- Closes a rail cart's rear and stiffens its deck's end; timbers there may bring 49 kN.
- Datum: centre line and rail top, seen from outside, x to the right.
- Body: 2,000 wide. Deck: top at 660, butts on the inside. Side skirts end at 60.
- Cabinet opening 530 x 410 about (430, 390), with a 20 mm frame welded behind. M6 screws from its centre: (±282, ±222), (±94, ±222), (±282, 0).
- M10 buffer screws: (±832, 101), (±908, 101), into blocks behind.
- M18 sensor (-710, 232); 22 mm switches (-560, 540) and (-560, 480); M12 aerial (755, 590).
- Alarm (-200, 590): 20 mm neck, M5 screws 52 either side.
- Brake rod, 10 mm, at (-150, 240): its upright 4 x 20 cross pin passes, level ones must not.
- 100 a year.

One laser-cut sheet of S235 carries every fitting, so their positions come from one cut instead of from marking out. It is 2,000 x 600 mm and 6 mm thick, which gives the M6 screws one diameter of thread. The threaded holes are tapped after welding.

The cabinet opening is the weak place in what is really a beam. Its corners have a 40 mm radius to spread the stress, and the thick frame behind carries the load past the hole.

The buffer holes are 11 mm, free on M10, since the blocks behind hold the thread. For the brake rod there is a 10.5 mm hole with an upright slot of 26 x 6 mm: an upright pin slips through, a level one stops on the sheet.

The lower edge rises by 80 mm over the middle 980 mm, with a slope on each side.

CAD program (OpenSCAD, mm):

```openscad
// Rear plate.

$fn = 96;

RAIL_X = 870;  // each rail from the centre line
WIDTH = 2000;
TOP = 660;
BOTTOM = 60;
SKIN_T = 6;
ARCH_H = 80;  // the end plates' raised edge
ARCH_TOP = 490;
ARCH_FOOT = 660;
BUFFER_Z = 101;
BUFFER_GRID = 76;
SENSOR_X = -710;
SENSOR_Z = 232;
SENSOR_D = 18;
BUTTON_Z = 540;
BUTTON_X = 560;
BUTTON_HOLE = 22.3;
OVERRIDE_Z = 480;  // the key switch under each stop button
TREAD_D = 360;
AXLE_Z = TREAD_D / 2;
REDUCER_OFFSET = 60;
RELEASE_L = 150;
RELEASE_H = AXLE_Z + REDUCER_OFFSET;
ROD_HOLE = 10.5;
LATCH_SLOT = [26, 6];
CABINET_X = -430;
CABINET_Z = 390;
HATCH_OPENING = [530, 410];
HATCH_GRID = [564, 444];
OPENING_R = 40;
AERIAL_X = -755;
AERIAL_Z = 590;
AERIAL_HOLE = 12.3;
ALARM_X = 200;
ALARM_Z = 590;
ALARM_PCD = 104;
ALARM_HOLE = 22;
eps = 0.1;

function mirrored(half) =
    concat(half, [for (i = [len(half) - 1 : -1 : 0]) [-half[i][0], half[i][1]]]);

function grid(across, along) =
    [for (i = [-1, 1], j = [-1, 1]) [i * across / 2, j * along / 2]];

BUFFER_SCREWS = [for (side = [-1, 1], x = [-BUFFER_GRID / 2, BUFFER_GRID / 2]) [side * RAIL_X + x, BUFFER_Z]];
HATCH_HOLES = concat(
    grid(HATCH_GRID[0], HATCH_GRID[1]),
    grid(HATCH_GRID[0] / 3, HATCH_GRID[1]),
    [[-HATCH_GRID[0] / 2, 0], [HATCH_GRID[0] / 2, 0]]
);
ALARM_SCREWS = [[-ALARM_PCD / 2, 0], [ALARM_PCD / 2, 0]];

module holes(points, d) {
    for (p = points)
        translate(p) circle(d = d);
}

module alarm_holes() {
    circle(d = ALARM_HOLE);
    holes(ALARM_SCREWS, 5);
}

module end_plate_outline() {
    difference() {
        polygon(mirrored([
            [ARCH_TOP, BOTTOM + ARCH_H],
            [ARCH_FOOT, BOTTOM],
            [WIDTH / 2, BOTTOM],
            [WIDTH / 2, TOP]
        ]));
        holes(BUFFER_SCREWS, 11);
        translate([SENSOR_X, SENSOR_Z]) circle(r = SENSOR_D / 2 + 0.25);
    }
}

// For the release rod and its latch pin.
module keyhole() {
    circle(d = ROD_HOLE);
    hull()
        for (side = [-1, 1])
            translate([0, side * (LATCH_SLOT[0] - LATCH_SLOT[1]) / 2])
                circle(d = LATCH_SLOT[1]);
}

module hatch() {
    offset(r = OPENING_R)
        square([HATCH_OPENING[0] - 2 * OPENING_R, HATCH_OPENING[1] - 2 * OPENING_R], center = true);
    holes(HATCH_HOLES, 6);
}

difference() {
    linear_extrude(SKIN_T) end_plate_outline();
    translate([0, 0, -eps]) linear_extrude(SKIN_T + 2 * eps) {
        translate([-CABINET_X, CABINET_Z]) hatch();
        holes([[-BUTTON_X, BUTTON_Z], [-BUTTON_X, OVERRIDE_Z]], BUTTON_HOLE);
        translate([-ALARM_X, ALARM_Z]) alarm_holes();
        translate([-AERIAL_X, AERIAL_Z]) circle(d = AERIAL_HOLE);
        translate([-RELEASE_L, RELEASE_H]) keyhole();
    }
}
```
